A power line runs beside an indoor rail track on short posts. Design the piece that joins a post to the concrete floor.

Take the post's axis as datum. The post is a 35 mm square tube with 2 mm walls. The line hangs 92 mm to one side of the axis and weighs about 30 N per post; a collector sliding along it adds a light drag along the track. The site sets two M10 anchors per post, 100 mm apart along the track, on a line 15 mm from the axis toward the power line. Installers need a socket on the anchor nuts with the post in place.

We need 600 a year.

The load is slight: 30 N at 92 mm is 2.8 N m. The anchors and the post's weld therefore settle the shape.

A flat plate, laser-cut from 5 mm mild steel, does the job. It needs no bending or machining, and it welds readily to the post. It measures 130 mm along the track and 100 across. The post stands 15 mm off its centre, so the plate reaches 65 mm toward the line and 35 mm the other way. That puts the longer side under the overhanging load and still leaves 17.5 mm behind the post for the weld.

Two 11 mm holes give the M10 anchors 1 mm of play. They lie 32.5 mm from the post's sides, which leaves room for a socket, and 15 mm from the plate's ends, so a 20 mm washer lies fully on the plate. The corners are rounded to 6 mm. The plate is painted together with its post.

The part in CadQuery (millimetres):

```python
"""Post foot.

The origin is the middle of the plate's underside: x runs along the track, y toward the power line, z up. The post's axis stands at y = -15.
"""

import cadquery as cq

SIDES = (-1, 1)  # the two ways along the track
CLEAR = {3: 3.4, 4: 4.5, 5: 5.5, 6: 6.6, 8: 9, 10: 11, 12: 13.5}
FOOT_T = 5
POST_FOOT = (130, 100)
POST_ANCHOR = 50


foot = (
    cq.Workplane("XY")
    .box(*POST_FOOT, FOOT_T, centered=(True, True, False))
    .edges("|Z")
    .fillet(6)
    .pushPoints([(k * POST_ANCHOR, 0) for k in SIDES])
    .circle(CLEAR[10] / 2)
    .cutThruAll()
)

# The holes are drawn on the plate's underside plane.
foot = (
    cq.Workplane("XY")
    .rect(*POST_FOOT)
    .extrude(FOOT_T)
    .edges("|Z")
    .fillet(6)
    .cut(
        cq.Workplane("XY")
        .pushPoints([(k * POST_ANCHOR, 0) for k in SIDES])
        .circle(CLEAR[10] / 2)
        .extrude(FOOT_T)
    )
)

result = foot
```
